- A lever in the running gear of a driverless vehicle. It shares one pivot's load equally between a caster and a track roller.
- Datum: pivot axis; x toward the caster, y up.
- Pivot: a Ø50 steel boss, welded through the lever. Load 6.8 kN, so 3.4 kN at each end, and up to 3.7 kN as the caster swivels.
- Track roller: 32 × 15, on a 12 × 24 pin at (−190, 80); it runs on a pad beneath it.
- Caster seat: a plate 15 thick and 140 long, y 47 to 62, centred at x 190, welded to one flank. The caster swivels about an upright axis at x 190, 82.5 mm to that side of the lever's middle, and its wheels trail by 35 mm.
- A fixed yoke bridges the pivot: 100 long, underside at y 50.
- Swing: caster 4° up, 6° down. Upward, a buffer, 20 × 15 with an M6 stud, must meet a floor at y 107; downward, the lever may rest on the yoke.
- Room across at the roller: 36 mm between a wall and a tyre.
- Wet floors, grit. 200 a year.

A straight-sided plate lever is the simplest thing that fits 36 mm: S355, 25 mm thick, plasma cut. The holes for boss and roller pin are then machined. The boss has 0.4 mm of room in its hole, so it is bored only after welding, in a set-up located on the roller pin's hole: the distance between those two bores sets the load sharing.

The nose is slotted 15.4 wide for the roller, which leaves two cheeks of 4.8 mm. At the slot's end they carry 3.7 kN × 24 mm over about 1,400 mm³, some 63 MPa. The cheeks are rounded to R13 against the roller's R16, so only the roller touches the pad.

The back over the pivot is cut at y 44.5. That clears the yoke in service and meets it at 6° down, so a lifted vehicle's lever hangs on it.

The buffer's seat, at x 130, stands at y 82.5: at 4° up, the buffer's edge just reaches the floor at 107. The tail is 35 mm high at its tip, 10 mm more than the seat plate above and below, for the weld fillets. With its wheels turned to the side, the caster twists the tail by 3.4 kN × 117.5 mm, some 400 N·m. At the tail's waist, about 57 × 25 mm, twist and bending together stay under 100 MPa, which S355 carries.

CAD program (CadQuery, mm):

```python
"""Rear rocker. Pivot at the origin; the roller lies toward -x, over the drive axle, and the caster toward +x. Lifted, it hangs with its back against the fork."""

import math
import cadquery as cq

FLOOR_Z = 220
WHEEL_D = 200
AXLE_Z = WHEEL_D / 2
CASTER_Y = 380
CASTER_H = 160
SEAT_L = 140
SEAT_T = 15
WELD_LAND = 10
REAR_SWING = (4, 6)
PIVOT_Y, PIVOT_Z, PIVOT_EYE_R = -190, 140, 42
REAR_T = 25
REAR_PIVOT_Z = 113
NECK = (40, -12, 20)
ROLLER, ROLLER_PIN, ROLLER_SLOT, CHEEK_R = (32, 15), (12, 24), (48, 15.4, 6.5), 13  # track roller NATR 12, between two cheeks
REST = (32, 6)
REST_SEAT = 71
BOSS_ROOM = 0.4  # in a milled hole; the boss is welded in a jig and bored afterwards
BOSS_D = 50
FORK_W = 100
FORK_T = 15
FORK_TOP = FLOOR_Z - SEAT_T - PIVOT_Z
BUFFER_D = 20
BUFFER_H = 15
BUFFER_STUD = 10
REAR_BUFFER = 130
PITCH = {3: 0.5, 4: 0.7, 5: 0.8, 6: 1, 8: 1.25, 10: 1.5, 16: 2, 22: 1.5}


def sin(a):
    return math.sin(math.radians(a))


def cos(a):
    return math.cos(math.radians(a))


def tangent(p, centre, r, hand):
    """Where a line from p touches a circle."""
    dx, dy = p[0] - centre[0], p[1] - centre[1]
    a = math.atan2(dy, dx) + hand * math.acos(r / math.hypot(dx, dy))
    return centre[0] + r * math.cos(a), centre[1] + r * math.sin(a)


def tap_blind(plane, m, depth):
    thread = cq.Workplane(plane).circle(m / 2).extrude(depth)
    core = cq.Workplane(plane).circle((m - PITCH[m]) / 2).extrude(depth + 2 * PITCH[m])
    return thread.union(core)


def buffer_seat(lever, swing, pivot_z):
    """Height over the pivot at which a buffer meets the floor above it at the end of the swing."""
    return round((FLOOR_Z - pivot_z - (abs(lever) + BUFFER_D / 2) * sin(swing)) / cos(swing) - BUFFER_H, 1)


REAR_SEAT = (REAR_BUFFER, buffer_seat(REAR_BUFFER, REAR_SWING[0], REAR_PIVOT_Z))
ROLLER_AT = (PIVOT_Y, AXLE_Z + REST_SEAT + REST[1] + ROLLER[0] / 2 - REAR_PIVOT_Z)

tip, land, eye = CASTER_Y + PIVOT_Y + SEAT_L / 2, 0.75 * BUFFER_D, FORK_W / 2 + WELD_LAND
under, over = CASTER_H - WELD_LAND - REAR_PIVOT_Z, CASTER_H + SEAT_T + WELD_LAND - REAR_PIVOT_Z
back = round((FORK_TOP - FORK_T) * cos(REAR_SWING[1]) - FORK_W / 2 * sin(REAR_SWING[1]), 1)
(x, y), (lever, seat) = ROLLER_AT, REAR_SEAT
throat, hump = [(x + NECK[0], y + rise) for rise in NECK[1:]]

rocker = (
    cq.Workplane("XY")
    .moveTo(*tangent(hump, ROLLER_AT, CHEEK_R, 1))
    .threePointArc((x - CHEEK_R, y), tangent(throat, ROLLER_AT, CHEEK_R, -1))
    .polyline(
        [
            throat,
            (-PIVOT_EYE_R, -PIVOT_EYE_R),
            (PIVOT_EYE_R, -PIVOT_EYE_R),
            (tip - SEAT_L, under - 2 * WELD_LAND),
            (tip, under),
            (tip, over),
            (lever + land, seat),
            (lever - land, seat),
            (eye, back),
            (-eye, back),
            hump,
        ],
        includeCurrent=True,
    )
    .close()
    .moveTo(0, 0)
    .circle((BOSS_D + BOSS_ROOM) / 2)
    .moveTo(x, y)
    .circle(ROLLER_PIN[0] / 2)
    .extrude(REAR_T / 2, both=True)
)

slot_l, slot_w, slot_r = ROLLER_SLOT
slot = cq.Workplane("XY").box(slot_l, 2 * ROLLER[0], slot_w).edges("|Y").fillet(slot_r).translate((x, y, 0))
rocker = rocker.cut(slot)

rocker = rocker.cut(tap_blind(cq.Plane.named("XZ", origin=(lever, seat, 0)), 6, BUFFER_STUD + 2))

result = rocker
```
